Needed: a cover for the open end of a robot's wrist reducer, which also carries the gauge that finds the axis's zero position.

Measured from the reducer's rear face, Ø136:
- a fixed spigot, Ø103, stands 10 mm high
- inside it the carrier, Ø94, stands 12 mm high and turns against the cover
- twelve M5 screws on a 124 mm circle, the first at 15°, pass through cover and reducer into the wrist's swing head, and so clamp the reducer too
- a 4 mm dowel stands 6 mm high at 180°, 62 mm from the axis
- the zero mark passes at 0°, 41 mm from the axis

The gauge is an M8 cartridge whose pin reaches 7.5 mm below its seat and should end 0.5 mm above the carrier. The cover may stand out 25 mm at most. It keeps lubricant in and splashes out. Yearly need: 1,500.

The gauge sets the height: 12 mm of carrier, 0.5 mm of gap and 7.5 mm of pin put the outer face at 20 mm. With a 6 mm end wall the inside is 14 mm deep, which clears the turning carrier by 2 mm.

The shape is a shallow round cup, so I turn it from 6061 bar. Its Ø103 bore fits the reducer's spigot and centres it. Outside, the cup is Ø112, which leaves a 4.5 mm wall and room for the screw heads on a 6 mm flange of Ø136.

The spigot already locates the cover, so a round hole for the dowel would fight it. I mill a radial slot instead, 4.03 mm wide and 6 mm long. It only fixes the angle, to 0.03 / 62 rad, or 0.03°. Slot and gauge thread are cut in one set-up, because the angle between them is the zero position.

The slot and the screw holes go right through the flange. To keep the lubricant in, liquid sealant goes on the 7 mm of flange face inside them, and on the gauge's thread.

The part in OpenSCAD (millimetres):

```openscad
// Gear cover.

$fn = 96;
eps = 0.01;

CLEAR_M5 = 5.5;

DOWEL_PLAY = 0.03;  // a slot is so much wider (E8) and longer than its dowel
DOWEL_TRAVEL = 2;
A5_PILOT = 112;
CHEEK_R = 68;
A5_SPIGOT = 103;
A5_RING = 62;
A5_RING_COUNT = 12;
A5_RING_START = 15;
A5_PIN = 4;  // one dowel clocks the reducer to the head, another the cover to the reducer
GEAR_COVER = 20;
GEAR_COVER_T = 6;

GEAR_COVER_PROFILE = [
    [0, GEAR_COVER - GEAR_COVER_T],
    [A5_SPIGOT / 2, GEAR_COVER - GEAR_COVER_T],
    [A5_SPIGOT / 2, 0.5],
    [A5_SPIGOT / 2 + 0.5, 0],
    [CHEEK_R, 0],
    [CHEEK_R, GEAR_COVER_T],
    [A5_PILOT / 2, GEAR_COVER_T],
    [A5_PILOT / 2, GEAR_COVER - 4],
    [A5_PILOT / 2 - 4, GEAR_COVER],
    [0, GEAR_COVER]
];

A5_GAUGE_X = 41;
A5_GAUGE_D = 8;
A5_GAUGE_THREAD = 9;

// it points at the pilot or dowel that locates the piece, so that its own dowel only clocks
module dowel_slot(d, depth) {
    width = d + DOWEL_PLAY;
    travel = d + DOWEL_TRAVEL - width;
    hull()
        for (x = [-travel / 2, travel / 2])
            translate([x, 0, -eps])
                cylinder(d = width, h = depth + eps);
}

module ring_holes() {
    for (k = [0 : A5_RING_COUNT - 1])
        rotate([0, 0, A5_RING_START + k * 360 / A5_RING_COUNT])
            translate([A5_RING, 0, -eps])
                cylinder(d = CLEAR_M5, h = GEAR_COVER_T + 1 + eps);
}

module gauge_hole() {
    translate([A5_GAUGE_X, 0, GEAR_COVER - A5_GAUGE_THREAD])
        cylinder(d = A5_GAUGE_D, h = A5_GAUGE_THREAD + eps);
}

difference() {
    rotate_extrude($fn = 360)
        polygon(GEAR_COVER_PROFILE);
    ring_holes();
    gauge_hole();
    translate([-A5_RING, 0, 0])
        dowel_slot(A5_PIN, GEAR_COVER_T + 0.5);
}
```
